Each joint of a robot arm has a narrow gap between a fixed and a turning link, and oil mist must stay out. A foam ring fills the gap but would rub away, so a loose ring has to run between the foam and the turning face.

- Gap: 1.3 mm high.
- Foam: 1.2 mm thick when free; it seals when squeezed by a quarter to a half.
- Inside, the ring lies round a fixed flange of 78 mm diameter.
- The turning face is flat aluminium, from 80.2 mm outward at worst. The smallest barrel ends at 85 mm, and the ring shouldn't show.
- Motion: up to 135 degrees a second, either way, without grease.
- Three a year.

Dry sliding on aluminium at only 0.1 m/s (2.36 rad/s × 42 mm) suits acetal: it slides easily, hardly takes up oil and comes as thin sheet. Three flat rings are simply laser cut.

The thickness of 0.5 mm leaves 0.8 mm for the foam, which squeezes it by a third, in the middle of its range.

A bore of 78.4 mm lies loosely round the 78 mm flange, so the ring centres itself but can still move up and down with the foam. The outside is 84 mm, half a millimetre inside the smallest barrel. That gives a contact band at least 1.7 mm wide on the turning face, even with the ring pushed to one side. The ring needs no fixing, because the gap holds it captive.

The model, in CadQuery:

```python
"""Large wear ring. A face seal in each seam: it lies loose round the reducer's flange, and the foam ring presses it on the next link's skirt."""

import cadquery as cq

WEAR_T = 0.5
flange = 78
ring_d = 84
bore = flange + 0.4
d = ring_d
length = WEAR_T

sleeve = cq.Workplane("XY").circle(d / 2).circle(bore / 2).extrude(length)

result = sleeve
```
